- The grip by which one person pulls a 3.5 kg battery drawer out of a robot's trunk, and then carries it.
- It sits on the drawer's flat front, a 2 mm sheet.
- Two 2.9 x 9.5 mm thread-forming screws come through the sheet from behind, 62 mm to each side of the centre.
- Fingers must get behind it without touching the sheet.
- The pull is 34 N when carried, and perhaps three times that when the drawer is jerked free.
- Used by the roadside, in rain; thirty a year.

The screws are 124 mm apart, and that sets the form: a low arch between two feet. Printed PA12 gives it rounded bends without a mould, and does not feel cold or rust.

The arch is 18 mm wide and stands 32 mm out. Its middle is 7 mm thick, which leaves 25 mm behind it, level for 80 mm between steep legs. Four fingers go in, and a big one, about 20 mm thick, has 5 mm to spare; a thick glove is still tight. An arch 25 mm high that curves from foot to foot would leave 18 mm in the middle, and only 10 mm at 40 mm to each side, where the outer fingers of a hand come. It would take two or three slim fingers, and a big one would touch the sheet even in the middle.

For strength I take it as a straight beam on its two screws, pulled in the middle. A jerk of 102 N gives 102 x 124 / 4 = 3,160 N mm. The section modulus is 18 x 7² / 6 = 147 mm³, so the stress is about 21 MPa, roughly half of what printed PA12 bears.

Each foot is about 20 mm long, enough to stand square on the sheet. Its 8.5 mm pilot hole takes the 7.5 mm of screw that comes through.

CAD program (CadQuery, mm):

```python
"""Battery handle."""

import cadquery as cq

HANDLE_Y = 62

half = [(HANDLE_Y + 10, 0), (HANDLE_Y + 10, 11), (HANDLE_Y - 4, 32)]
under = [(HANDLE_Y - 10, 0), (HANDLE_Y - 12, 25)]  # level for 80, for four fingers
outline = half + [(-x, z) for x, z in half[::-1] + under] + under[::-1]

part = cq.Workplane("XZ").polyline(outline).close().extrude(9, both=True)

# corner height, corner radius
for z, radius in [(11, 3), (25, 10), (32, 20)]:
    part = part.edges("|Y").filter(lambda e: abs(e.Center().z - z) < 0.01).fillet(radius)

holes = (
    cq.Workplane("XY")
    .pushPoints([(s * HANDLE_Y, 0) for s in (1, -1)])
    .circle(2.3 / 2)
    .extrude(8.5)
)

result = part.cut(holes)
```
